A weatherproof housing on a robot's rear lid covers a computer (140 × 110 × 52 mm), a satellite receiver and a modem, whose leads rise to 100 mm. This part is its sides and top. From the lid's surface, the centre line and the housing's rear face, M5 screws come up through the lid at x ±160, y 30 and 160. A 1.5 mm cover closes the rear, and a plate leaning back 13° from y 195 closes the front. On top stand a satellite antenna's post (one M8 at y 42, on a 70 mm backing plate) and its 25.4 mm flange socket at y 99, with four M3 on an 18.2 mm square. Two radio antennas need sockets with the same flange and screws at x ±158, y 114, over 3 mm backing plates that hold their M3 nuts; these antennas rise 256 mm above their seats and must end below 390 mm. It's outdoors all year; 100 a year.

The radio antennas set the section. Their seats may be at most 134 mm up, but the top, at 146 mm, clears the leads and the post's fixings. So the shell has shoulders at 57 mm, where the antennas end at 313 mm. Each shoulder is 36 mm wide, for a 25.4 mm flange.

I make it as one strip of 1.5 mm 5052 aluminium with eight bends, so nothing leaks along the top. It is 352 mm wide at the foot and 280 mm above the shoulders. The two top corners are rolled to 36 mm outside.

The feet turn inward by 26 mm and take pressed-in M5 nuts, so the housing is screwed on from below.

The front edge is cut to the 13° lean: 193.5 mm long at the foot, about 160 mm at the top. The rear edge starts 1.5 mm in, behind the cover.

The top has a 9 mm hole for the post. All three sockets get 16 mm holes.

CAD program (build123d, mm):

```python
"""Computer shell. Origin: on the lid, in the outer face of the cover."""

import math
from build123d import *

THIN = 1.5
CLEAR = {3: 3.4, 4: 4.5, 5: 5.5, 6: 6.6, 8: 9, 10: 11}  # clearance holes
CLINCH = {3: (4.2, 6.3, 1.5), 4: (5.4, 7.9, 2), 5: (6.4, 8.7, 2), 6: (8.7, 11, 4)}  # hole, body, height
BOX_Y, BOX_L, BOX_X, BOX_H = -385, 195, 176, 146
SHOULDER_H, TOWER_X, TOWER_R, BOX_LEAN = 57, 140, 36, 13
BOX_FOOT, BOX_SCREWS = 26, [(s * 160, y) for y in (30, 160) for s in (-1, 1)]
RADIO_X = 158
RADIO_Y = -271
REAR_POST_Y = -343
COAX_OFFSET = 57
COAX_SCREWS = 18.2
COAX_HOLE = 16


def sin(degrees):
    return math.sin(math.radians(degrees))


def cos(degrees):
    return math.cos(math.radians(degrees))


def both_sides(points):
    """The points, then their mirror images about the second axis, on the way back."""
    return [*points, *[(-p[0], *p[1:]) for p in reversed(points)]]


def outline(points):
    """A sketch through the corners; a third number rounds that corner."""
    with BuildSketch() as sketch:
        with BuildLine():
            Polyline(*[p[:2] for p in points], close=True)
        make_face()
        for p in points:
            if len(p) > 2:
                fillet(sketch.vertices().sort_by_distance((p[0], p[1], 0))[0], p[2])
    return sketch.sketch


def strip(points, t):
    """A section of bent sheet, with the metal to the left of the points. The inside radius is t, or a corner's third number."""
    spots = [Vector(*p[:2]) for p in points]
    ways = [(b - a).normalized() for a, b in zip(spots, spots[1:])]
    near, far = [], []
    for p, spot, before, after in zip(points, spots, [ways[0], *ways], [*ways, ways[-1]]):
        across = spot + Vector(0, 0, 1).cross(before + after) * (t / (1 + before.dot(after)))
        turn, r = before.cross(after).Z, p[2] if len(p) > 2 else t
        radii = [(), ()] if abs(turn) < 1e-9 else [(r + t,), (r,)] if turn > 0 else [(r,), (r + t,)]
        near.append((spot.X, spot.Y, *radii[0]))
        far.append((across.X, across.Y, *radii[1]))
    return outline(near + far[::-1])


section = both_sides([(BOX_X - BOX_FOOT, 0), (BOX_X, 0), (BOX_X, SHOULDER_H), (TOWER_X, SHOULDER_H), (TOWER_X, BOX_H, TOWER_R - THIN)])
with BuildPart() as shell:
    extrude(Plane.XZ.offset(-THIN) * strip(section, THIN), -BOX_L)
    split(bisect_by=Plane((0, BOX_L, 0), z_dir=(0, cos(BOX_LEAN), sin(BOX_LEAN))), keep=Keep.BOTTOM)
    with Locations(*BOX_SCREWS):
        Hole(CLINCH[5][0] / 2, THIN)
    with Locations((0, REAR_POST_Y - BOX_Y, BOX_H)):
        Hole(CLEAR[8] / 2, THIN)
    radios = [((s * RADIO_X, RADIO_Y - BOX_Y, SHOULDER_H), CLEAR[3]) for s in (-1, 1)]
    for at, hole in [((0, REAR_POST_Y + COAX_OFFSET - BOX_Y, BOX_H), CLINCH[3][0]), *radios]:
        with Locations(at):
            Hole(COAX_HOLE / 2, THIN)
            with GridLocations(COAX_SCREWS, COAX_SCREWS, 2, 2):
                Hole(hole / 2, THIN)

result = shell.part
```
